Half-way along each side of a combat robot, a removable flat bar stiffens the wall. It has to come out so that the gearmotor behind it can be withdrawn. Design the piece that holds one end of the bar to the frame.

- Datum: the axis of the bar's end screw, an M6 that comes from outside through wall and bar. No nut can be reached.
- The bar is 20 mm wide and lies flush with the legs of the steel frame rails above and below it.
- The rail's edge is 11 mm from the screw at the bottom end and 18 mm at the top end. Each rail leg is 20 mm high.
- The two end screws are 116 mm apart, and a motor of 101 mm diameter passes between the fixings.
- Wall and bar weigh 1.3 kg. Landings reach 10 g.
- Needed: 4 a year, two per side, one pattern for top and bottom.

The motor sets the short end. With 116 mm between screws, each lug may reach 7.5 mm past its screw; 6 mm leaves a 104 mm opening for the 101 mm motor.

The other end reaches 22 mm, so that it laps the top rail by 4 mm and the bottom rail by 11 mm, and one 28 mm length serves both. It is welded behind the rail's leg, where it lies flat against leg and bar alike.

The piece is sawn from 20 × 4 mm mild steel flat, the width of the bar, with one tapped M6 hole in place of a nut. At 10 g each lug takes about 64 N. On an 18 mm lever that is 1.1 N m, or about 22 MPa in the 4 mm thickness. An opponent's blow will be harder, and there the steel can bend without cracking.

CAD program (CadQuery, mm):

```python
"""Side lug."""

import cadquery as cq

FLAT_W = 20
SIDE_LUG_L = 28
LUG_EDGE = 6
UPRIGHT_LUG_T = 4

length = SIDE_LUG_L

lug = (
    cq.Workplane("XY")
    .center(LUG_EDGE - length / 2, 0)
    .rect(length, FLAT_W)
    .center(length / 2 - LUG_EDGE, 0)
    .circle(6 / 2)
    .extrude(UPRIGHT_LUG_T)
)

result = lug
```
